Behind the lower edge of a carrier's body, each end needs a support for a bumper switch edge that wraps both corners. It also holds the covers' lower edges. Dimensions are in mm from the body's centre, heights from the floor.

- Frame end wall: face at x = 490.7, 300 wide with the side plates, M5 threads at y = ±50 and ±120, height 77.
- Covers: inner face at x = 496, with M5 screws at y = ±70 and ±170, height 96.
- Side sills: inner faces at y = ±351, ending at x = 368. Each is to be joined with one M5 screw.
- Covers and sills lean in by 1° toward the top; their faces are given at height 88.
- Bumper rail: 20 high, centred at height 77, with M4 screws at y = 0, ±200 and halfway round each corner. Its lead passes at y = −22.
- Castors sweep a 91 radius about x = 370, y = ±250.

A bump at docking speed pushes with 420 N. 600 a year.

There is little room at the corners between the sweeping castors and the covers. A single strip of 5 mm S235, 36 mm high, fits there and leaves the castors at least 4 mm.

It is laser-cut flat, with both ends rolled to a 120.7 mm inner radius, so the bumper's rail lies against it all the way round. At 5 mm it also holds M4 and M5 threads, so rail and covers need no nuts.

A 420 N push where the straight part ends, 75 mm outside the frame, bends it to 420 × 75 / 150 mm³ = 210 MPa. That is close to yield, and a push on the corner has a longer lever. The tails therefore run back 22 mm behind the sills and are screwed to them, so that the sills share the load.

The four screws into the end wall are countersunk, because the rail passes over them.

CAD program (build123d, mm):

```python
"""End skirt. Carries a bumper; its tails lap behind the two sills.
x = 0 is its outer face, 495.7 from the body's centre; z = 0 lies at height 77."""

import math
from build123d import *

SIDES = (-1, 1)  # right, left
CLEAR = {3: 3.4, 4: 4.5, 5: 5.5, 6: 6.6, 8: 9, 10: 11}  # ISO 273 medium
SINK = 2.24  # ISO 10642 head over thread diameter
BODY_L, BODY_W, BODY_R = 1000, 720, 130
COVER_T = 4
DRAFT = 1  # the walls lean in
COVER_Z = 88
LOW_SCREW_H = 8
COVER_END_HOLE_Y = 170
PANEL_HOLE_Y = 70
SKIRT_T, SKIRT_Z, SKIRT_H = 5, 68, 36
SILL_L, SKIRT_LAP = 736, 22
BUMPER_Z = 77
SKIRT_HOLE_YS, BUMPER_HOLE_YS, BUMPER_HOLE_ANGLE, BUMPER_LEAD_Y, LEAD_HOLE = (-120, -50, 50, 120), (-200, 0, 200), 45, -22, 10
LEAN = math.radians(DRAFT)
SKIRT_INSET = COVER_T + 0.3
SKIRT_X = BODY_L / 2 - SKIRT_INSET
SKIRT_R = BODY_R - SKIRT_INSET
SKIRT_STRAIGHT = BODY_W / 2 - BODY_R - SKIRT_T


def pair(dx):
    return [(s * dx / 2, 0) for s in SIDES]


UPRIGHT = Rot(90, 0, 0)  # x along the body, y up, z to the right
ACROSS = Rot(0, 0, 90) * UPRIGHT  # x to the left, y up, z forward
BOTH = [Location(), Rot(0, 0, 180)]  # right and left, or front and rear
END_WALL = Rot(0, 0, 90) * Pos(0, -BODY_L / 2) * Rot(90 - DRAFT, 0, 0)
COVERS = [Pos(Z=COVER_Z) * t for t in BOTH]
FRONT, REAR = (c * END_WALL for c in COVERS)
BUMPER_HOLES = [Pos(y, 0) for y in BUMPER_HOLE_YS] + [Pos(s * SKIRT_STRAIGHT, 0, -SKIRT_R) * Rot(0, s * BUMPER_HOLE_ANGLE, 0) * Pos(Z=SKIRT_R) for s in SIDES]


def outward(x, y, z):
    """Right and left of the body, with z pointing out and y up."""
    return [Pos(x, s * y, z) * t * UPRIGHT for s, t in zip(SIDES, BOTH)]


def bores(places, d, depth):
    """Holes in the open part, so deep either side of each place."""
    with Locations(*places):
        Cylinder(d / 2, 2 * depth, mode=Mode.SUBTRACT)


def countersinks(points, z, size):
    with Locations(*[(x, y, z) for x, y in points]):
        CounterSinkHole(CLEAR[size] / 2, SINK * size / 2, counter_sink_angle=90)


def bent(plane, points, t, r):
    """The section of a sheet whose middle runs through the points, with inner radius r at each bend."""
    line = [Vector(*p) for p in points]
    ways = [(b - a).normalized() for a, b in zip(line, line[1:])]
    lefts = [Vector(-w.Y, w.X) for w in ways]
    shifts = [(a + b) * (t / 2 / (1 + a.dot(b))) for a, b in zip(lefts[:1] + lefts, lefts + lefts[-1:])]
    with BuildSketch(plane) as section:
        Polygon(*[p - s for p, s in zip(line, shifts)], *[p + s for p, s in zip(line, shifts)][::-1], align=None)
        for p, s, a, b in zip(line[1:], shifts[1:], ways, ways[1:]):
            inside = s * math.copysign(1, a.cross(b).Z)
            fillet(section.vertices().sort_by_distance(p + inside)[0], r)
            fillet(section.vertices().sort_by_distance(p - inside)[0], r + t)
    return section.sketch


middle, tail = SKIRT_STRAIGHT + SKIRT_R - SKIRT_T / 2, SILL_L / 2 - SKIRT_LAP - SKIRT_X
screws_z = (FRONT * Pos(0, LOW_SCREW_H, -COVER_T - SKIRT_T / 2)).position.Z - BUMPER_Z
with BuildPart() as skirt:
    corners = [(tail, -middle), (-SKIRT_T / 2, -middle), (-SKIRT_T / 2, middle), (tail, middle)]
    extrude(bent(Plane.XY.offset(SKIRT_Z - BUMPER_Z), corners, SKIRT_T, SKIRT_R - SKIRT_T), SKIRT_H, dir=(0, 0, 1))
    with Locations(ACROSS):
        countersinks([(y, 0) for y in SKIRT_HOLE_YS], 0, 5)
        bores(BUMPER_HOLES, 4, SKIRT_T + 1)
        bores([(BUMPER_LEAD_Y, 0)], LEAD_HOLE, SKIRT_T)
        bores([(y, screws_z) for y, _ in pair(2 * PANEL_HOLE_Y) + pair(2 * COVER_END_HOLE_Y)], 5, SKIRT_T)
    bores(outward(tail + SKIRT_LAP / 2, middle, screws_z - SKIRT_T * math.sin(LEAN)), 5, SKIRT_T)

result = skirt.part
```
